- Carries a nozzle's actuator box on the barrel and stops a sliding sleeve at the end of its rearward travel.
- Datum: nozzle axis, and the plane where the sleeve must stop.
- Barrel: 84 mm across, with two M6 threads on top, 7 and 23 mm behind the stop plane.
- Box: flat underside 83 mm from the axis, 60 mm wide. Its two M6 screws pass through this part into the barrel.
- The sleeve's end is a ring, 84.6 mm inside and 95 mm outside.
- A hose coupling begins 47 mm behind the stop plane.
- The actuator pulls or pushes the sleeve with up to 600 N, 103 mm from the axis.
- Outdoors, wet. One per nozzle, 40 a year.

The actuator's pull tips the box forward over this foot: 600 N × 61 mm above the barrel = 37 N m. Tipping about the front edge, the rear screw sees about 1.5 kN, which an M6 holds. When the actuator pushes, the box tips about the rear edge instead, so I use 45 of the 47 mm available to keep that edge far from the screws.

The form is one outline, cut from a block of 6061, faced on both ends and drilled. Below, a 42 mm radius, 40 mm wide, seats on the barrel and keeps the box from rocking sideways. Above, a flat 48 mm wide carries the box.

The two holes are 6.6 mm and go straight through, so the box's own screws clamp box, foot and barrel together. The front face lies in the stop plane, square to the axis. It meets the sleeve's ring directly and needs no separate stop.

CAD program (FreeCAD, mm):

```python
"""Actuator foot. z runs forward along the nozzle's axis, with the stop plane at z = 135; y points from the axis to the box."""

import math
import FreeCAD as App
import Part
from FreeCAD import Vector

PATTERN_RANGE = (-15, 8)
BARREL_R = 42
SLEEVE_Z0 = 150
ACT_Y0 = 83
FOOT_Z0 = 90
FOOT_Z1 = SLEEVE_Z0 + PATTERN_RANGE[0]
FOOT_HOLES = (112, 128)
CLEARANCE = {3: 3.4, 4: 4.5, 5: 5.5, 6: 6.6, 8: 9, 10: 11}
AFT = Vector(0, 1, 0)


def edges_at(shape, x, y):
    """The edges along z at (x, y) and (-x, y)."""
    return [e for e in shape.Edges
            if abs(abs(e.CenterOfMass.x) - x) < 1e-3 and abs(e.CenterOfMass.y - y) < 1e-3]


seat = math.sqrt(BARREL_R ** 2 - 20 ** 2)
arc = Part.Arc(Vector(-20, seat, FOOT_Z0), Vector(0, BARREL_R, FOOT_Z0), Vector(20, seat, FOOT_Z0)).toShape()
sides = Part.makePolygon([Vector(x, y, FOOT_Z0) for x, y in [
    (20, seat), (25, seat + 6), (25, ACT_Y0), (-25, ACT_Y0), (-25, seat + 6), (-20, seat)]])
foot = Part.Face(Part.Wire([arc] + sides.Edges)).extrude(Vector(0, 0, FOOT_Z1 - FOOT_Z0))
foot = foot.makeFillet(3, edges_at(foot, 25, seat + 6))
foot = foot.makeChamfer(1, edges_at(foot, 25, ACT_Y0))

for z in FOOT_HOLES:
    foot = foot.cut(Part.makeCylinder(CLEARANCE[6] / 2, ACT_Y0 - 40 + 1, Vector(0, 40, z), AFT))

result = foot
Part.show(result)
```
